Each leg of a small walking robot needs a lid on the thigh's inner side, to hide a servo pocket, two wire ducts and four screw heads, and one design has to fit both legs. Measured from the hip axis, with y fore and aft, z up and x outward from the robot's middle, the thigh's inner face lies at x 13.5 with corners at (±9, 27), (±23, 19), (±23, −77.5) and (±11, −86.5); the ducts open there from y 12.2 to 21, front and rear, between z 15 and −74; the heads stand 2.4 mm proud on a 14 mm circle about the axis. The other leg swings past beyond the middle plane, so stay outside x 4. It carries no load, must come off for repair at a pry notch in the thigh's edge, and is needed 4 times a year.

With no load to carry, this is a thin PLA tray, printed on its outer face with the rim and pegs up. The skin is 1.4 mm and the rim 2 mm wide.

The outer face slants by 2.5°. It stands about 7.6 mm off the thigh at the top, where the screw heads are, and 2.8 mm at the bottom. Over the hip axis the skin's inner side lies at x 8.4 and the heads end at x 11.1, so over 2 mm is left. The nearest point to the other leg is at x 5.9.

Four pegs reach 2.5 mm into the ends of the ducts with 0.2 mm play, so the cover finds its own place and spots of glue hold it. The outline, pegs and two fine creases are the same front and rear, so the part turns round to fit the other leg.

The model, in CadQuery:

```python
"""Thigh cover. The thigh's slanted inner side, lying on its outer face."""

import math
import cadquery as cq

WALL, PLAY, LEAD_IN = 2, 0.2, 0.5
SEAM = 0.4
THIGH_IN = 13.5
THIGH_HALF = 23
THIGH_TOP = 27
THIGH_CHIN = -77.5
THIGH_END = -86.5
THIGH_SIDE = [(-9, THIGH_TOP), (-THIGH_HALF, 19), (-THIGH_HALF, THIGH_CHIN), (-11, THIGH_END), (11, THIGH_END), (THIGH_HALF, THIGH_CHIN), (THIGH_HALF, 19), (9, THIGH_TOP)]
DUCT = [(THIGH_IN, 15), (THIGH_IN, -74), (43.5, -74), (41, -33), (28, -33), (24.8, -29), (24.8, 15)]
DUCT_IN, DUCT_OUT = 12.2, 21
COVER_X, COVER_SLANT, COVER_SKIN, COVER_CREASE_Y = 7, 2.5, 1.4, 18
INWARD = cq.Vector(0, -math.sin(math.radians(COVER_SLANT)), math.cos(math.radians(COVER_SLANT)))


def side(x):
    """The thigh's section at x, in coordinates (y, z), laid down with the cover."""
    return cq.Workplane(cq.Plane(origin=INWARD * (x - COVER_X), xDir=(1, 0, 0), normal=INWARD))


def front(y):
    """Coordinates (x, z); extrudes toward -y."""
    return cq.Workplane("XZ", origin=(0, y, 0))


def above(z):
    """All the room above a level."""
    return cq.Workplane("XY", origin=(0, 0, z)).rect(400, 400).extrude(50)


def crease(plane, u, v):
    """Section of a fine V-groove along a face at (u, v)."""
    return plane.polyline([(u - SEAM, v), (u, v - SEAM), (u + SEAM, v), (u, v + SEAM)]).close()


depth = 10
cover = (
    side(THIGH_IN).polyline(THIGH_SIDE).close().extrude(-depth)
    .intersect(above(0))
    .faces("<Z").edges().chamfer(1.6)
)
for s in (-1, 1):
    cover = cover.cut(crease(front(THIGH_TOP + 1), s * COVER_CREASE_Y, 0).extrude(THIGH_TOP - THIGH_END + 2))

# hollow over the horn's screws, with pegs that enter the ducts
hollow = (
    side(THIGH_IN).polyline(THIGH_SIDE).close().offset2D(-WALL, "intersection").extrude(-depth)
    .intersect(above(COVER_SKIN))
)
places = [(s * (DUCT_IN + DUCT_OUT) / 2, z) for s in (-1, 1) for z in (DUCT[0][1] - WALL, DUCT[1][1] + WALL)]
pegs = (
    side(THIGH_IN + 2.5).pushPoints(places)
    .rect(DUCT_OUT - DUCT_IN - 2 * PLAY, 2 * (WALL - PLAY))
    .extrude(-depth - 2.5)
    .edges(cq.selectors.ParallelDirSelector(INWARD)).fillet(1)
    .faces(cq.selectors.DirectionMinMaxSelector(INWARD, True)).edges().chamfer(LEAD_IN)
    .intersect(above(COVER_SKIN))
)

result = cover.cut(hollow).union(pegs)
```
